- Carries an air piston's push out to a roller under each finger of a gripper. Datum: the piston's axis.
- Piston: aluminium, with a flat shoulder out to radius 7.65 and a 9.95 collar that comes up through the plate. The joint is permanent and must end flush on top.
- Rollers: hard steel, 4.8 in diameter and 4.9 long, on the plate's top. They roll between 11.6 and 12.7 from the axis on both sides, with 45 N each, or up to 91 N on one if the two stand unequally high.
- Room: a slot 8.1 wide and 30.6 long, widened round the axis to a circle of 16.6 at its floor. The plate slides up and down in it.
- Up to 150 strokes a minute, greased; 10,000 plates a year.

The rollers run well outside the piston, so this is a beam with two wings. From the shoulder's edge to the outermost roller line is 5.1 mm. With 7.8 of width and 1.6 of thickness, 45 N gives 45 × 5.1 / (7.8 × 1.6² / 6) = 69 MPa, and twice that if one roller takes everything.

A flat outline suits a compound die. I stamp it in C45, harden it for the rollers, grind it flat and phosphate it.

The width of 7.8 leaves 0.15 a side in the slot, which also keeps the piston from turning. The ends are rounded on a 27 mm circle, just past the rollers' furthest line. A 15.6 hub surrounds the 10 mm hole, where a plain 7.8 strip would be cut in two. A countersink of 0.3 takes the staked collar flush.

The part in build123d (millimetres):

```python
"""Thrust plate."""

from build123d import *

PLATE_T = 1.6
PLATE_L = 27
PLATE_W = 7.8
PLATE_HUB_D = 15.6
PLATE_CORNER_R = 0.8
PLATE_HOLE = 10
PLATE_SINK = 0.3  # takes the staked collar flush


def plate_outline():
    with BuildSketch() as outline:
        Circle(PLATE_L / 2)
        Rectangle(2 * PLATE_L, PLATE_W, mode=Mode.INTERSECT)
        Circle(PLATE_HUB_D / 2)
        fillet(outline.vertices().filter_by(lambda corner: abs(corner.Y) > 1), PLATE_CORNER_R)
    return outline.sketch


with BuildPart() as plate:
    extrude(plate_outline(), PLATE_T)
    with Locations((0, 0, PLATE_T)):
        CounterSinkHole(PLATE_HOLE / 2, PLATE_HOLE / 2 + PLATE_SINK, counter_sink_angle=90)

result = plate.part
```
